To zero a robot's last axis, a gauge is held over a notch in the rim of the turning tool flange. This bracket carries the gauge from the wrist's head.

Measure from the centre of the head's mounting pad, x toward the tool, z out of the pad.

- The pad is 28 mm long and 32 wide. It has two M6 threads at x = 5, y = ±8 and two 4 mm dowels at x = −7, y = ±9; the one at y = 9 is a diamond dowel, relieved along y.
- The gauge screws in with an M10 thread at x = 56; its 18 mm shoulder seats at z = 8.
- The flange's rim turns below, at z = −12; a pin on it rises 3 mm.
- Tools bolt on at x = 84 and may overhang the rim, so keep at least 10 mm behind that plane.
- The gauge pushes with 6 N; a careless hand with 200 N.
- Weld dust, indoors.
- Needed: 500 a year.

The gauge's seat lies 8 mm above the pad, so a flat 8 mm plate puts it at the right height with no bend or spacer. I laser cut it from S235 and then drill, ream and tap the holes, because the gauge's place depends on them.

The plate tapers from 32 mm at the pad to 24 mm at the tip. That covers nearly all of the pad and still leaves 3 mm beside the gauge's shoulder. It ends at x = 66, 18 mm behind the tool plane.

A hand's 200 N acts 51 mm from the screws. That bends the plate with about 57 MPa between the screw holes and moves the tip 0.04 mm, and it springs back. The gauge's own 6 N is negligible.

The dowel holes are reamed to 4.02 mm, so the bracket returns to its place after removal. The M6 holes have 0.6 mm of play and only clamp. The M10 thread goes right through.

The part in FreeCAD (millimetres):

```python
"""Flange gauge bracket."""

import FreeCAD as App
import Part
from FreeCAD import Vector

SLIP = 0.02
CLEARANCE = {3: 3.4, 4: 4.5, 5: 5.5, 6: 6.6, 8: 9, 10: 11, 12: 13.5, 16: 17.5, 20: 22, 24: 25}
GAUGE_PLATE = 8
GAUGE_PAD = (28, 32)
FLANGE_GAUGE_REACH = 56


def through(places, d):
    return [Part.makeCylinder(d / 2, GAUGE_PLATE + 2, Vector(x, y, -1)) for x, y in places]


GAUGE_BOLTS, GAUGE_PINS = ([(x, s * y) for s in (-1, 1)] for x, y in ((5, 8), (-7, 9)))


def gauge_bracket_holes(reach):
    return through(GAUGE_BOLTS, CLEARANCE[6]) + through(GAUGE_PINS, 4 + SLIP) + through([(reach, 0)], 10)


def gauge_flat(reach, root=GAUGE_PAD[1], tip=24):
    back, front = -GAUGE_PAD[0] / 2, reach + 10
    points = [
        Vector(back, -root / 2, 0),
        Vector(front, -tip / 2, 0),
        Vector(front, tip / 2, 0),
        Vector(back, root / 2, 0),
    ]
    return Part.Face(Part.makePolygon(points + points[:1]))


reach = FLANGE_GAUGE_REACH
flat = gauge_flat(reach)

bracket = flat.extrude(Vector(0, 0, GAUGE_PLATE))
corners = [e for e in bracket.Edges if abs(e.CenterOfMass.z - GAUGE_PLATE / 2) < 0.01]
bracket = bracket.makeFillet(4, corners)
bracket = bracket.cut(gauge_bracket_holes(reach))

result = bracket
Part.show(result)
```
